The toughened glass door of an incubator's chamber has two 8 mm holes, one for the M5 screw of its latch and one for an M6 sample port, and the joints there must spare the glass hard spots and keep the humid gas in. Soft layers are needed in three places: in front of the pane under the latch's steel foot, 24 mm across, and behind it under a 15 mm washer at the latch and a 14 mm hexagon nut at the port, each 1.25 mm thick when clamped. The chamber's gasket begins 15 mm from the latch's axis, the chamber runs at 37 °C with dry heat cycles at 145 °C, and 3,000 are needed a year.

One flat ring serves all three places. Its 6 mm bore passes both the M5 screw and the M6 port, and is smaller than the 8 mm holes, so the pad laps the edge of the glass all round and seals there.

The outside is 24 mm, the size of the latch's foot, so no steel overhangs the pad and presses on bare glass. At the latch this leaves 3 mm to the chamber's gasket.

The ring is 1.5 mm thick when free and 1.25 mm when clamped, a squeeze of 0.25/1.5 = 17%. That closes the joint and still leaves a soft layer between the clamped part and the glass.

Silicone stays elastic through the cycles at 145 °C. As the pad is flat and has one thickness, it is die-cut from sheet, and 3,000 a year need no mould.

CAD program (OpenSCAD, mm):

```openscad
// Glass pad.

$fn = 96;

PAD_D = 24;
PAD_BORE = 6;
PAD_FREE = 1.5;

eps = 0.01;

module ring(outer, bore, length) {
    difference() {
        cylinder(d = outer, h = length);
        translate([0, 0, -eps])
            cylinder(d = bore, h = length + 2 * eps);
    }
}

ring(PAD_D, PAD_BORE, PAD_FREE);
```
